Three parallel shafts in a toy's gear train need a common rear bearing. Heights are from the toy's base plane: the shafts lie at 20, 36 and 52 mm, one above the other, and are 4.8 mm cross axles that run dry at up to 390 rpm. Square to them, two 4.95 mm pins at 12 and 44 mm and a 4.8 mm cross axle at 28 tie the bearing to uprights whose faces stand 4.1 mm to each side of the shafts' plane. Gears turn 4.1 mm ahead of its middle, the motor's nose begins 4.0 mm behind it, and the floor's top is at 7.9. An overload clutch limits the push on the top shaft to about 11 N. Yearly need: 50,000.

Shafts and ties alternate every 8 mm, so a straight beam with holes in two directions fits both. It is 7.8 mm square and 55.8 mm long, with round ends, and starts at 8.1 mm. That leaves 0.1 mm to the motor and 0.2 mm to the other neighbours.

Each shaft runs in a 4.9 mm hole, 5.9 mm long between its recesses. A cross axle touches it only with the tips of its arms, at worst with a single one, 1.85 mm wide. Even if this post took the whole overload, the pressure would be 11 / (1.85 x 5.9) = 1.0 MPa. The top shaft is geared down 9 : 1 and turns at only 43 rpm, which is 0.01 m/s at the tips. The clutch slips at 0.07 N m, which is 5.8 N at its gear's pitch radius of 12 mm, and the mesh below carries a third of that, 1.9 N. So the middle shaft takes about 8 N at 130 rpm (0.7 MPa at 0.03 m/s), and the bottom one about 2 N at 390 rpm (0.2 MPa at 0.1 m/s). With a friction coefficient of 0.4, no hole gets more than about 0.1 W of heat, so plain ABS serves and no bushes are needed. The holes for the ties are the same size, and the pins grip in them by 0.05 mm. A seventh hole, at 60 mm, stays free.

It is injection moulded, parting at mid thickness. The mould's halves form the four tie holes, and side cores form the three shaft holes. Because they alternate, 3.1 mm of plastic remains between neighbouring bores.

The part in build123d (millimetres):

```python
"""Bearing post. The origin is the middle of its lowest hole, 12 mm above the base plane; x is up, and y runs back along the shafts."""

import math
from functools import cache
from build123d import *

X, Y, Z = Vector(1, 0, 0), Vector(0, 1, 0), Vector(0, 0, 1)
SIDES = (-1, 1)  # near (left) and far (right)
PITCH = 8
PLAY = 0.1  # off each face, so that neighbours never bind
THICK = WIDE = PITCH - 2 * PLAY
HOLE, RECESS, RECESS_DEEP = 4.9, 6.1, 0.95
SLOT_STRETCH = 0.4  # a slotted pin hole is so much longer than it is wide
AXLE, ARM = 4.8, 1.85  # the standard cross axle; it runs in the round hole
GRIP = 0.05  # interference of pins, axles, bars and studs
RELIEF = 0.05
SEAT_SHORT = 5  # a socket up to this long grips all the way
SEAT_LAND = 2.8
AXLE_NOSE = 0.6  # the chamfer on an axle's end
DRAFT = 0.7


def frame(at, axis=Z, along=None):
    """A place: the piece's z lies along axis, its x along along."""
    along = along or (Y if abs(axis.X) > 0.9 else X)
    return Location(Plane(origin=at, x_dir=along, z_dir=axis))


def outline(points, plane=Plane.XY):
    with BuildSketch(plane) as sketch:
        with BuildLine():
            Polyline(*points, close=True)
        make_face()
    return sketch.sketch


def drafted(thick, sketch=None):
    """Extrudes to both sides of the parting line, with draft."""
    extrude(sketch, amount=thick / 2, both=True, taper=DRAFT)


def turned(*profile):
    """A round feature about z, from its (radius, z) profile."""
    with BuildPart() as part:
        revolve(outline(profile, Plane.XZ), Axis.Z)
    return part.part


def put_on(feature, *places, mode=Mode.ADD):
    with Locations(*places or [(0, 0, 0)]):
        add(feature, mode=mode)


def cut_out(feature, *places):
    put_on(feature, *places, mode=Mode.SUBTRACT)


@cache
def cross_socket(d=AXLE - GRIP):
    """Its ends grip the tips of an axle's arms; the flanks are clear, and only carry the torque."""
    with BuildSketch() as sketch:
        for angle in (0, 90):
            Rectangle(AXLE + 1, ARM + RELIEF, rotation=angle)
        Circle(d / 2, mode=Mode.INTERSECT)
    return sketch.sketch


@cache
def pin_hole(thick=THICK):
    """The round hole, with a recess at each end for a pin's collar or barb."""
    r, mouth, face, seat = HOLE / 2, RECESS / 2, thick / 2 + PLAY, thick / 2 - RECESS_DEEP
    return turned((0, -face), (mouth + 0.02, -face), (mouth - 0.02, -seat), (r, -seat), (r, seat), (mouth - 0.02, seat), (mouth + 0.02, face), (0, face))


@cache
def pin_slot(thick=THICK):
    """A pin hole drawn out along x, recesses and all. Its flanks grip the pin and catch its barb."""
    with BuildPart() as part:
        with BuildSketch():
            SlotCenterToCenter(SLOT_STRETCH, HOLE)
        extrude(amount=thick / 2, both=True)
        for way in SIDES:
            with BuildSketch(frame(way * Z * (thick / 2 - RECESS_DEEP), way * Z)):
                SlotCenterToCenter(SLOT_STRETCH, RECESS - 0.04)
            extrude(amount=RECESS_DEEP + PLAY, taper=-2)
    return part.part


@cache
def cross_seat(deep, lead=0.25, through=False):
    """A cross hole from z = 0 down, or half of one that runs through, with a lead-in. A long one grips on a land at its floor, and clears the axle's tips above it."""
    long, land = (2 * deep, SEAT_LAND / 2) if through else (deep, SEAT_LAND + AXLE_NOSE)
    with BuildPart() as part:
        extrude(cross_socket(), amount=-deep)
        if long > SEAT_SHORT:
            extrude(cross_socket(AXLE + RELIEF), amount=land - deep)
        add(turned((0, 0.3), (2.75, 0.3), (2.55, -lead), (0, -lead)))
    return part.part


@cache
def cross_hole(thick=THICK, lead=0.25):
    with BuildPart() as part:
        put_on(cross_seat(thick / 2, lead, through=True), *[frame(way * Z * thick / 2, way * Z) for way in SIDES])
    return part.part


@cache
def dimples(thick):
    """The coring between two holes of a beam."""
    with BuildPart() as part:
        for way in SIDES:
            for face in SIDES:
                extrude(outline([(-0.95, 2.95 * way), (0.95, 2.95 * way), (0, 1.4 * way)], Plane.XY.offset(face * thick / 2)), amount=-face * RECESS_DEEP, dir=Z, taper=2)
    return part.part


def path_outline(*corners):
    with BuildSketch() as sketch:
        for a, b in zip(corners, corners[1:]):
            a, b = Vector(a) * PITCH, Vector(b) * PITCH
            with Locations((a + b) / 2):
                SlotCenterToCenter((b - a).length, WIDE, rotation=math.degrees(math.atan2((b - a).Y, (b - a).X)))
    return sketch.sketch


def path_holes(*corners):
    """The holes along a beam's corners, counted in pitches."""
    holes = [corners[0]]
    for a, b in zip(corners, corners[1:]):
        count = max(abs(b[0] - a[0]), abs(b[1] - a[1]))
        holes += [(a[0] + (b[0] - a[0]) * k // count, a[1] + (b[1] - a[1]) * k // count) for k in range(1, count + 1)]
    return holes


def drill(holes, thick=THICK, crosses=(), skip=(), slots=()):
    """Pin holes at these grid points, with coring between neighbours."""
    plain = [h for h in dict.fromkeys(holes) if h not in skip]
    if rounds := [Vector(h) * PITCH for h in plain if h not in (*crosses, *slots)]:
        cut_out(pin_hole(thick), *rounds)
    if slots:
        cut_out(pin_slot(thick), *[Vector(h) * PITCH for h in slots])
    if crosses:
        cut_out(cross_hole(thick, thick / 8), *[Vector(h) * PITCH for h in crosses])
    between = [frame((Vector(a) + Vector(b)) * PITCH / 2, Z, Vector(b) - Vector(a)) for a, b in zip(holes, holes[1:]) if a in plain and b in plain]
    if between:
        cut_out(dimples(thick), *between)


POST_ACROSS = range(1, 7, 2)
count = 7
thick = THICK
crosses = ()
across = POST_ACROSS
slots = ()

with BuildPart() as part:
    drafted(thick, path_outline((0, 0), (count - 1, 0)))
    drill(path_holes((0, 0), (count - 1, 0)), thick, [(k, 0) for k in crosses], [(k, 0) for k in across], [(k, 0) for k in slots])
    if across:
        cut_out(pin_hole(), *[frame((k * PITCH, 0, 0), Y) for k in across])

result = part.part
```
